- Closes a round floor robot from above. Datum: floor z=0, body axis x=y=0, front −y; mm.
- Tub: rim radius 130, z 45, wall 2. Screws 2.6x8 rise past z 40 at (±53,−101), (±76,30), (±98,66), (±64,98).
- Bin, 124x84, centre y 1, lifts out by end tabs: x ±65, undersides z 52.
- Lid: pins Ø5, y 97, z 53.7, x to ±11.2; knuckle 14 wide. Its 6.2 tail stops at 222° from +y.
- Trim ring: seat z 52.5, radius 92–106; hooks 6 wide catch at z 46.5, (±36,91.5), (±83,53), (±86,−48), (±23.5,−95.7).
- Latch 8x7 at (0,−80). Dome Ø15.2, spigot Ø12.2, at (0,−114.2); receiver board z 46.4, screws (±12,−113). Button 12x8 at (−41,110), turned 20°.
- Bumper top: radius 122.6 about y −2.5, ±62°, z 50; retreats 2.5.
- Wheel arms: stop radius 14.9 about y 20, z 24, at x ±117.6, 12 N; cap Ø8 pivots at x ±120.7, y −19.4, z 27.
- Screw heads below: Ø4.2 up to z 47.85 at (±109.5,50); Ø3.2 up to z 50.4 at (±91.2,−4.9).
- Yearly: 100,000.

Many small seats at fixed places, under one visible skin, call for a single injection moulding in ABS. The deck is 2 mm thick, from z 50.5 to 52.5, and the shoulder falls from z 55.2 beside the trim ring to a crisp rim at z 46.2.

Eight bosses with 2.0 mm pilot holes hang down to the tub's screws, so no screw shows from above. A lip reaches 2 mm into the tub and centres the shell, with 0.2 mm of play at the joint.

The bearings of the lid are slots open at the top: the mould needs no slide there, and the pins drop in before the ring covers them. The front face of the slot between them stops the tail.

Each finger recess leaves about 7 mm under the bin's tab. Its sides lean 3°, because the mould's halves shut on each other there. The notch for the bumper stays clear through its whole stroke. Ribs below cap the wheel pivots and form the arms' upper stops.

Four screw heads in the tub have a pocket 5 mm wide above them: a plain underside would touch those at (±109.5,50), and clear those at (±91.2,−4.9) by only 0.1 mm. The pockets follow the skin and leave 1.5 mm of wall, measured upright. They are 0.5 mm deep in the deck and up to 0.8 mm in the sloping shoulder, which gives every head at least 0.4 mm of room.

CAD program (CadQuery, mm):

```python
"""Top shell. The shoulder."""

import math
import cadquery as cq

BODY_R, HEIGHT = 130, 60
WALL = 2
SEAM_Z, RIM_Z = 45, 46.2  # the top shell sits on the chassis; edge of the shoulder
SHOULDER_MID = (118, 51.6)
RING_R, RING_Z = 106, 55.2
DECK_Z = 52.5  # deck under the lid
DECK_UNDER = DECK_Z - WALL
DRAFT = 0.6
BAND_DRAFT = 2
SHUT_OFF = 3  # lean of the edges along which the halves of a mould shut on each other
COVE = 0.8
SIDES = (1, -1)  # left, right
DOME_Y = -114.2
DOME_D = 15.2
DOME_SHANK = (12.2, 3.2)
COLLAR_FOOT_Z = 47.6
RECEIVER_Z = 46.4
HINGE_Y = 97
HINGE_Z = 53.7
KNUCKLE_W = 14
LID_PIN_D = 5
LID_PIN_X = 11.2
KNUCKLE_SLOT = KNUCKLE_W / 2 + 0.4
TAIL_R = 6.2
TAIL_STOP = 222
LATCH_Y = -80
RING_HOOKS, CATCH_Z = [(36, 91.5), (83, 53), (86, -48), (23.5, -95.7)], 46.5  # on each side
TOWERS, TOWER_Z = [(53, -101), (76, 30), (98, 66), (64, 98)], 40  # screws of the top shell on each side
BUMPER_R = 129.5
BUMPER_ARC = 62
BUMPER_FOOT_Z = 21
BUMPER_CORNER = 11
BUMPER_TOP_R = 122.6
BUMPER_GAP = 0.4
BUMPER_BLEND = 3
BUMPER_STROKE = 2.5
MODULE = 0.5
PINION_TEETH = 10
STAGE_TEETH = 40
AXLE_TEETH = 48
WHEEL_Y = 20
WHEEL_R = 24
STAGE = MODULE * (PINION_TEETH + STAGE_TEETH) / 2
ARM = 2 * STAGE + MODULE * (PINION_TEETH + AXLE_TEETH) / 2
CASE_X, PIVOT_Z = 103, 27  # the wheel arms' depths count outward from here; height of their pivots
ARM_SLOPE = math.asin((PIVOT_Z - WHEEL_R) / ARM)
PIVOT_Y = WHEEL_Y - ARM * math.cos(ARM_SLOPE)
CASE_R = 14.6
CASE_PLATE = 2.4
CASE_DEPTH = 13.4
TRUNNION_D, TRUNNION_X = 8, 120.7
TUB_HEADS, POCKET_D, POCKET_WALL = [(109.5, 50), (91.2, -4.9)], 5, 1.5  # screw heads close under the shell on each side, and the pockets over them
BIN_Y = 1
BIN_L = 122
BIN_W = 82
GRIP_W = 28
RECESS_L = BIN_L + 25.6
RECESS_Z = 43
BUTTON_AT = (-41, 110)
BUTTON_ANGLE = 20
BUTTON_FLANGE_Z = 45.5
BUTTON_PLAY = 0.5
RECEIVER_Y = -113
RECEIVER_PITCH = 24
PILOT = 2.05
SMALL_PILOT = 1.75


def lean(height, draft=DRAFT):
    """What a drafted face moves over a height."""
    return abs(height) * math.tan(math.radians(draft))


def polar(r, angle):
    return r * math.cos(math.radians(angle)), r * math.sin(math.radians(angle))


def both(*places):
    """The places on the left side, then their mirror images."""
    return [(s * x, y) for s in SIDES for x, y in places]


DOME = [(0, DOME_Y)]
RECEIVER_SCREWS = both((RECEIVER_PITCH / 2, RECEIVER_Y))
CENTRE = [(0, 0)]


def rect(x, y, length, width, r=0):
    plane = cq.Workplane("XY", origin=(x, y, 0))
    if r:
        return plane.placeSketch(cq.Sketch().rect(length, width).vertices().fillet(r))
    return plane.rect(length, width)


def button_slot(r):
    """The stadium of the button, r at its ends."""
    plane = cq.Plane((*BUTTON_AT, 0), (*polar(1, BUTTON_ANGLE), 0), (0, 0, 1))
    return cq.Workplane(plane).slot2D(4 + 2 * r, 2 * r)


def placed(part, places, z=0):
    """A copy of the part at each place."""
    return cq.Workplane(obj=cq.Compound.makeCompound([part.val().translate(cq.Vector(x, y, z)) for x, y in places]))


def pad(profile, z0, z1, draft=DRAFT, places=CENTRE):
    """The profile at z0, extruded to z1 and narrowing by the draft."""
    prism = profile.extrude(abs(z1 - z0), taper=draft)
    return placed(prism if z1 > z0 else prism.mirror("XY"), places, z0)


def turn(points, places=CENTRE):
    """An (r, z) outline revolved about each place."""
    return placed(cq.Workplane("XZ").polyline(points).close().revolve(360, (0, 0, 0), (0, 1, 0)), places)


def post(places, z0, z1, d, draft=DRAFT):
    """Round posts or cored holes, d across at z0 and narrowing toward z1."""
    return turn([(0, z0), (d / 2, z0), (d / 2 - lean(z1 - z0, draft), z1), (0, z1)], places)


def pilot(places, z0, z1, d):
    """Cored holes for thread-forming screws, open at z0 and d across at half their depth."""
    r, taper = d / 2, lean(z1 - z0) / 2
    return turn([(0, z0), (r + taper + 0.3, z0), (r + taper, z0 + math.copysign(0.3, z1 - z0)), (r - taper, z1), (0, z1)], places)


def notch_end(r, z, end_lean=1):
    """An (x, y) point on the leaning end of the bumper's notch, which narrows inward by its draft."""
    start = math.radians(BUMPER_ARC) - BUMPER_CORNER / BUMPER_R
    turning = BUMPER_CORNER + BUMPER_GAP + (r - BUMPER_R) * math.tan(math.radians(BAND_DRAFT))
    x = turning / math.cos(math.radians(end_lean)) + (z - BUMPER_FOOT_Z - BUMPER_CORNER) * math.tan(math.radians(end_lean))
    return x * math.cos(start) + r * math.sin(start), x * math.sin(start) - r * math.cos(start)


def bumper_notch(inner=112, outer=138):
    """Notch for the bumper's top, one stroke clear of it all round"""
    sections = []
    for z in (TOWER_Z, HEIGHT):
        (x0, y0), (x1, y1) = notch_end(inner, z), notch_end(outer, z)
        corners = [(x0, y0), (-x0, y0), (-x1, y1), (-x1, -outer), (x1, -outer), (x1, y1)]
        sections.append(cq.Wire.makePolygon([(x, y, z) for x, y in corners], close=True))
    return (
        cq.Workplane(obj=cq.Solid.makeLoft(sections, True))
        .cut(post([(0, -BUMPER_STROKE)], 0, HEIGHT + 1, 2 * (BUMPER_TOP_R - BUMPER_GAP - BUMPER_STROKE), 0))
        .edges()
        .filter(lambda e: abs(e.tangentAt(0.5).z) > 0.99 and math.hypot(e.Center().x, e.Center().y) < BODY_R)
        .fillet(BUMPER_BLEND)
    )


def under_shoulder(drop=0):
    """All that lies under the shoulder and the deck."""
    return (
        cq.Workplane("XZ")
        .moveTo(BODY_R - 0.02, RIM_Z - drop)
        .threePointArc((SHOULDER_MID[0], SHOULDER_MID[1] - drop), (RING_R + 0.3, RING_Z - drop))
        .lineTo(RING_R + 0.2, DECK_Z - drop)
        .lineTo(0, DECK_Z - drop)
        .lineTo(0, 0)
        .lineTo(BODY_R, 0)
        .lineTo(BODY_R, SEAM_Z - drop)
        .close()
        .revolve(360, (0, 0, 0), (0, 1, 0))
    )


def shell_underside():
    """The room under the top shell"""
    section = (
        cq.Sketch()
        .arc((BODY_R - 2.4, SEAM_Z), (SHOULDER_MID[0], SHOULDER_MID[1] - 2.2), (RING_R + 2.2, DECK_Z))
        .segment((RING_R + 2.1, DECK_UNDER))
        .segment((0, DECK_UNDER))
        .segment((0, 0))
        .segment((BODY_R + 1, 0))
        .segment((BODY_R + 1, SEAM_Z))
        .close()
        .assemble()
        .vertices(">Y")
        .fillet(1.5 * COVE)
    )
    return cq.Workplane("XZ").placeSketch(section).revolve(360, (0, 0, 0), (0, 1, 0))


def at_hinge(r, angle):
    """A (y, z) point about the lid's axis."""
    return HINGE_Y + polar(r, angle)[0], HINGE_Z + polar(r, angle)[1]


def finger_trough():
    """The outside of both finger recesses, which flares into the deck"""
    deck = cq.Workplane("XY", origin=(0, 0, DECK_UNDER)).circle(BODY_R).extrude(WALL)
    foot = cq.selectors.BoxSelector((-RING_R, -RING_R, DECK_UNDER - 0.1), (RING_R, RING_R, DECK_UNDER + 0.1), boundingbox=True)
    return (
        pad(rect(0, BIN_Y, RECESS_L + 3.6, GRIP_W + 4, 5), DECK_UNDER, RECESS_Z, SHUT_OFF)
        .union(deck)
        .edges(foot)
        .fillet(COVE)
        .cut(deck)
    )


LID_TOP = CASE_DEPTH + CASE_PLATE

hanging = (
    post(both(*TOWERS), 54, TOWER_Z, 5.4)
    .cut(pilot(both(*TOWERS), TOWER_Z, 54, PILOT - 0.05))
    .union(post(RECEIVER_SCREWS, 54, RECEIVER_Z, 4.8))
    .union(post([(0, DOME_Y + 0.6)], 55, COLLAR_FOOT_Z, DOME_D + 0.5))
)
for s in SIDES:
    arm = cq.Plane((s * CASE_X, PIVOT_Y, PIVOT_Z), (0, math.cos(ARM_SLOPE), -math.sin(ARM_SLOPE)), (s, 0, 0))
    case = (
        cq.Workplane(arm)
        .workplane(offset=CASE_DEPTH - 1)
        .center(0.75 * ARM, 0)
        .slot2D(ARM / 2 + 2 * (CASE_R + 0.3), 2 * (CASE_R + 0.3))
        .extrude(LID_TOP + 1 - (CASE_DEPTH - 1))
    )
    hanging = (
        hanging
        .union(pad(rect(s * TRUNNION_X, PIVOT_Y, 2.2, TRUNNION_D), 52, PIVOT_Z + TRUNNION_D / 2 + 0.1))  # closes the trunnion's saddle
        .union(pad(rect(s * (CASE_X + CASE_DEPTH + 1.2), WHEEL_Y, 2.2, 8), 52, WHEEL_R + CASE_R - 1))  # upper stop of the wheel
        .cut(case)
    )
hanging = (
    hanging
    .union(pad(button_slot(5.6), 54, BUTTON_FLANGE_Z + 1.2 + BUTTON_PLAY))
    .union(pad(rect(0, 0, 1.4, 6.4), DECK_UNDER, CATCH_Z, places=both(*[(x + 1.45, y) for x, y in RING_HOOKS])))  # catches of the ring's hooks
    .intersect(under_shoulder(0.8))
)

shell = (
    under_shoulder()
    .cut(shell_underside())
    .union(turn([(BODY_R - 3.6, SEAM_Z + 1.2), (BODY_R - 3.5, SEAM_Z - 2), (BODY_R - 2.5, SEAM_Z - 2), (BODY_R - 2.2, SEAM_Z), (BODY_R - 2.2, SEAM_Z + 1.2)]))  # lip inside the tub
    .cut(bumper_notch())
    .union(hanging)
    .cut(under_shoulder(POCKET_WALL).intersect(post(both(*TUB_HEADS), SEAM_Z, DECK_Z, POCKET_D)))  # pockets over the tub's screw heads, which follow the skin
    .cut(pilot(RECEIVER_SCREWS, RECEIVER_Z, RECEIVER_Z + 5.5, SMALL_PILOT))
    .cut(pad(button_slot(4.2), BUTTON_FLANGE_Z + 1.2, 55))
    .cut(pad(button_slot(4.8), BUTTON_FLANGE_Z + 1.2 + BUTTON_PLAY, BUTTON_FLANGE_Z + 2.5 + BUTTON_PLAY - 0.0, 30))  # leads the button in
)

# seat of the dome, level with the deck
shell = (
    shell
    .union(turn([(0, COLLAR_FOOT_Z), (DOME_D / 2 - 0.1, COLLAR_FOOT_Z), (DOME_D / 2, 49), (DOME_D / 2 - 0.05, DECK_Z), (0, DECK_Z)], DOME))
    .cut(post(DOME, HEIGHT, DECK_Z, DOME_D + 0.4))
    .cut(pad(rect(0, -RING_R - 0.5, 6.5, 3), HEIGHT, DECK_Z))
    .cut(post(DOME, COLLAR_FOOT_Z, DECK_Z, DOME_SHANK[0] + 0.25))
)

# opening for the bin, with a finger recess at each end
shell = (
    shell
    .union(finger_trough())
    .cut(pad(rect(0, BIN_Y, RECESS_L, GRIP_W + 0.4, 3.2), DECK_Z, RECESS_Z + 1.8, SHUT_OFF))
    .cut(pad(rect(0, BIN_Y, BIN_L + 2.6, BIN_W + 2.6, 9.3), DECK_Z, RECESS_Z - 1))
    .cut(pad(rect(0, LATCH_Y, 8.1, 7.1), DECK_Z, DECK_UNDER, 0))
    .cut(pad(rect(0, 0, 2.3, 6.4), DECK_Z, DECK_UNDER, 0, both(*[(x - 0.4, y) for x, y in RING_HOOKS])))
)

# bearings of the lid, and the slot whose front stops its tail
seat_r = LID_PIN_D / 2 + 0.1
bearing = (  # open above, and flares by two degrees
    cq.Workplane("YZ", origin=(-LID_PIN_X - 0.3, 0, 0))
    .moveTo(*at_hinge(seat_r, 182))
    .threePointArc(at_hinge(seat_r, 270), at_hinge(seat_r, 358))
    .lineTo(HINGE_Y + seat_r + lean(10, 2), HINGE_Z + 10)
    .lineTo(HINGE_Y - seat_r - lean(10, 2), HINGE_Z + 10)
    .close()
    .extrude(2 * (LID_PIN_X + 0.3))
)
near, far = at_hinge(3.7, TAIL_STOP), at_hinge(TAIL_R + 2, TAIL_STOP)
tail_slot = (
    cq.Workplane("YZ", origin=(-KNUCKLE_SLOT, 0, 0))
    .polyline([(near[0] - 0.1, HEIGHT), near, far, (HINGE_Y + TAIL_R + 0.5, far[1]), (HINGE_Y + TAIL_R + 0.7, HEIGHT)])
    .close()
    .extrude(2 * KNUCKLE_SLOT)
)
shell = (
    shell
    .union(pad(rect(0, HINGE_Y - 2.3, 2 * LID_PIN_X, 13.4), DECK_UNDER, DECK_UNDER - 1.9))
    .union(pad(rect(0, 0, LID_PIN_X - KNUCKLE_SLOT, 8.4), DECK_Z, HINGE_Z + 0.3, places=both(((LID_PIN_X + KNUCKLE_SLOT) / 2, HINGE_Y + 0.5))))
    .cut(bearing)
    .cut(tail_slot)
)

result = shell
```
